The smallest tube of a telescopic pole ends in a raw cut edge, and a coiled lead 6.0 mm across comes out there. Design the piece for this end, 100,000 a year. The tube's bore is 8.93 mm, with two opposite ribs that reach in to 3.31 mm from the axis. It slides in a steel tube of 10.51 mm bore, whose ribs, on the same sides, reach in to 4.11 mm. All these ribs are 1.35 mm wide at the tip, before 0.6 mm radii round its corners, and widen outward by 30° a side. The piece must guide the tail in that bore and help to resist a twist of 0.5 N m. When the pole closes, it lands on a face 1.6 mm beyond the tube's end. Four spring tabs come through the tube's wall 1.1 to 3.1 mm from the end, in holes 23° to 40° either side of top and bottom (the ribs are left and right). Their square ends stand 0.35 mm into the bore at one corner and 0.53 mm at the other, and can retain it.

It slides on steel and guides a soft lead, so it is acetal, moulded in a two-plate tool. A 1.6 mm flange fills the space to the closing face. It runs with 0.08 mm of play in the bore and 0.03 mm on the ribs, since the ribs take the twist: 0.5 N m at about 4.7 mm is some 53 N on each if the flange carries it alone.

The 6.5 mm bore leaves the coil 0.25 mm a side, and its mouth has a 0.6 mm radius to lead the coil past the cut edge. Inside the small tube, only 0.06 mm would remain between bore and ribs. That can't be moulded, so the 3.9 mm spigot is split there into two halves.

Four slots take the tabs; they are open at the flange so that the mould can draw them. The tabs stand against the slots' closed ends, while the flange stops it the other way. A notch 0.6 mm deep sinks the gate's scar below the spigot's end.

CAD program (FreeCAD, mm):

```python
"""Top tube bush."""

import FreeCAD as App
import Part
from FreeCAD import Vector
from math import asin, atan2, cos, degrees, hypot, radians, sin, sqrt, tan

SHUT_OFF = 4  # degrees, on the edges of slots and windows along which the mould's halves shut on each other
TUBE_D = [25.4 * n / 16 for n in (10, 9, 8, 7, 6)]
TUBE_WALL = 0.3
TAIL_FLANGE, TAIL_SPIGOT, TAIL_GRIP, TAIL_PLAY, TAIL_KEY_PLAY = 1.6, 3.9, 0.02, 0.08, 0.03  # the bush in each sliding tube's tail; grip and play a side
TAIL_BORE, TAIL_MOUTH_R, TAIL_SLOT = [9.6, 8, 6.5, 6.5], [1, 1, 0.9, 0.6], [0.95, 0.95, 0.95, 0.6]
TAIL_NOTCH_W, TAIL_NOTCH = 2, 0.6  # sinks the gate's scar under the spigot's end
GROOVE_DEPTH, GROOVE_FLOOR, GROOVE_FLANK, GROOVE_R = 1.15, 1.0, 60, 0.3
CLIP_T = [0.38, 0.38, 0.35, 0.3]
CLIP_SET = 0.1
CLIP_CROWN = 22
CLIP_ARC = 61
CLIP_TAB_W = 2
CLIP_TAB_SET = 1
CLIP_LAND = 0.4
WINDOW_PLAY, WINDOW_ROOM = 0.05, 0.3  # of a tab in its hole, along and round the tube


def front(y):
    """A sketch plane in x and z; it faces -y."""
    return App.Placement(Vector(0, y, 0), App.Rotation(Vector(1, 0, 0), 90))


def polar(r, angle):
    return r * cos(radians(angle)), r * sin(radians(angle))


def grooved_prism(plane, length, d, skin=0, neck=0):
    """A prism on the face of a grooved tube that lies skin under its outside."""
    floor, half = d / 2 - GROOVE_DEPTH - skin, GROOVE_FLOOR / 2 + skin * tan(radians(GROOVE_FLANK / 2))
    mouth = half + 3 / tan(radians(GROOVE_FLANK))
    radius = d / 2 - neck - skin
    prism = Part.makeCylinder(radius, length)
    for s in (-1, 1):
        points = [Vector(s * x, y, 0) for x, y in ((floor, -half), (floor + 3, -mouth), (floor + 3, mouth), (floor, half))]
        groove = Part.Face(Part.makePolygon([*points, points[0]]))
        prism = prism.cut(groove.extrude(Vector(0, 0, length)))

    def corners(x_y_test):
        return [e for e in prism.Edges
                if abs(e.BoundBox.ZLength - length) < 0.01
                and abs(e.CenterOfMass.z - length / 2) < 0.001
                and x_y_test(e.CenterOfMass.x, e.CenterOfMass.y)]

    prism = prism.makeFillet(GROOVE_R + skin, corners(lambda x, y: abs(abs(x) - floor) < 0.001 and abs(abs(y) - half) < 0.001))
    prism = prism.makeFillet(GROOVE_R + TUBE_WALL - skin, corners(lambda x, y: abs(hypot(x, y) - radius) < 0.001))
    return prism.transformed(plane.toMatrix())


def window_arc(n):
    """From and to, in degrees from the crown of tube n: the hole for a clip's tab."""
    (x, z), (dx, dz) = clip_knee(n), polar(clip_tab_radius(n), 90 - CLIP_CROWN)
    outside = x + clip_tab_radius(n) + CLIP_T[n - 1] + WINDOW_ROOM
    return degrees(atan2(x + dx, z + dz)), degrees(asin(outside / (TUBE_D[n] / 2 - TUBE_WALL)))


def windows(n):
    start, end = window_arc(n)
    return [arc for crown in (90, 270) for arc in ((crown + start, crown + end), (crown - end, crown - start))]


def clip_top(n):
    """The clip on tube n slides with its crown in the bore of the tube round it."""
    return TUBE_D[n - 1] / 2 - TUBE_WALL


def clip_radius(n):
    """Outer radius of crown and wings at which the wings' edges stand on tube n."""
    lands = Vector(*polar(CLIP_LAND, -CLIP_CROWN), 0) + Vector(*polar(CLIP_LAND, -CLIP_ARC), 0)
    wall = Vector(*polar(1, 90 - CLIP_ARC), 0)
    edge, growth = Vector(0, clip_top(n), 0) + lands - wall * CLIP_T[n - 1], wall - Vector(0, 1, 0)
    along = edge.dot(growth)
    return (sqrt(along**2 - growth.Length**2 * (edge.Length**2 - TUBE_D[n] ** 2 / 4)) - along) / growth.Length**2


def clip_tab_radius(n):
    return 2 * CLIP_T[n - 1]


def clip_wing(n):
    """(x, z) of the middle of a wing's arc, which a flat land parts from the crown's."""
    x, z = polar(CLIP_LAND, -CLIP_CROWN)
    return x, z + clip_top(n) - clip_radius(n)


def clip_knee(n):
    """(x, z) of the middle of the tab's bend."""
    (x, z), (dx, dz) = clip_wing(n), polar(clip_radius(n) - CLIP_T[n - 1] - clip_tab_radius(n), 90 - CLIP_CROWN)
    return x + dx, z + dz


def tail_slots(n):
    """Room for the clips' tabs; it widens toward the flange, where it is open."""
    end, bore = CLIP_SET + CLIP_TAB_SET + CLIP_TAB_W + 2 * WINDOW_PLAY, TUBE_D[n] / 2 - TUBE_WALL
    floor = bore - TAIL_SLOT[n - 1]
    length = end + TAIL_FLANGE
    core = Part.makeCylinder(floor, length)
    slots = []
    for start, stop in windows(n):
        start, stop = start - 2, stop + 2
        wires = []
        for z in (0, length):
            growth = z * tan(radians(SHUT_OFF))
            first, last = Vector(*polar(growth, start - 90), z), Vector(*polar(growth, stop + 90), z)
            points = [
                Vector(*polar(floor - 0.5, start), 0) + first,
                Vector(*polar(bore + 2, start), 0) + first,
                Vector(*polar(bore + 2, stop), 0) + last,
                Vector(*polar(floor - 0.5, stop), 0) + last,
            ]
            wires.append(Part.makePolygon([*points, points[0]]))
        slot = Part.makeLoft(wires, True, True).cut(core)
        slots.append(slot.transformed(front(end).toMatrix()))
    return slots


def tail_gaps(n):
    """The smallest tube's ribs leave no wall, and part the spigot."""
    spigot = TUBE_D[n] / 2 - TUBE_WALL
    wide = GROOVE_FLOOR + TAIL_SPIGOT * tan(radians(SHUT_OFF))
    points = [Vector(-spigot, y, z) for y, z in ((0, -GROOVE_FLOOR), (TAIL_SPIGOT, -wide), (TAIL_SPIGOT, wide), (0, GROOVE_FLOOR))]
    return Part.Face(Part.makePolygon([*points, points[0]])).extrude(Vector(2 * spigot, 0, 0))


n = 4

bore, flange, spigot = TAIL_BORE[n - 1] / 2, clip_top(n) - TAIL_PLAY, TUBE_D[n] / 2 - TUBE_WALL
mouth_r, end_r = TAIL_MOUTH_R[n - 1], 0.3
section = [(bore + mouth_r, -TAIL_FLANGE), (flange - 0.4, -TAIL_FLANGE), (flange + 0.2, 0.6 - TAIL_FLANGE), (flange + 0.2, 0.1), (spigot + 0.1, TAIL_SPIGOT - 0.4), (spigot - 0.3, TAIL_SPIGOT), (bore + end_r, TAIL_SPIGOT)]
points = [Vector(x, y, 0) for x, y in section]
end_bore, mouth_bore = Vector(bore, TAIL_SPIGOT - end_r, 0), Vector(bore, mouth_r - TAIL_FLANGE, 0)
end_mid = Vector(bore + end_r, TAIL_SPIGOT - end_r, 0) + Vector(*polar(end_r, 135), 0)
mouth_mid = Vector(bore + mouth_r, mouth_r - TAIL_FLANGE, 0) + Vector(*polar(mouth_r, 225), 0)
profile = Part.Wire([
    *Part.makePolygon(points).Edges,
    Part.Arc(points[-1], end_mid, end_bore).toShape(),
    Part.LineSegment(end_bore, mouth_bore).toShape(),
    Part.Arc(mouth_bore, mouth_mid, points[0]).toShape(),
])
turned = Part.Face(profile).revolve(Vector(0, 0, 0), Vector(0, 1, 0), 360)

part = grooved_prism(front(0), TAIL_FLANGE, TUBE_D[n - 1], TUBE_WALL + TAIL_KEY_PLAY, TAIL_PLAY - TAIL_KEY_PLAY)
part = part.fuse(grooved_prism(front(TAIL_SPIGOT), TAIL_SPIGOT, TUBE_D[n], TUBE_WALL - TAIL_GRIP)).removeSplitter()
part = part.common(turned)
for slot in tail_slots(n):
    part = part.cut(slot)
part = part.cut(tail_gaps(n))
part = part.cut(Part.makeBox(TAIL_NOTCH_W, TAIL_NOTCH, flange, Vector(-TAIL_NOTCH_W / 2, TAIL_SPIGOT - TAIL_NOTCH, 0)))

result = part.removeSplitter()
Part.show(result)
```
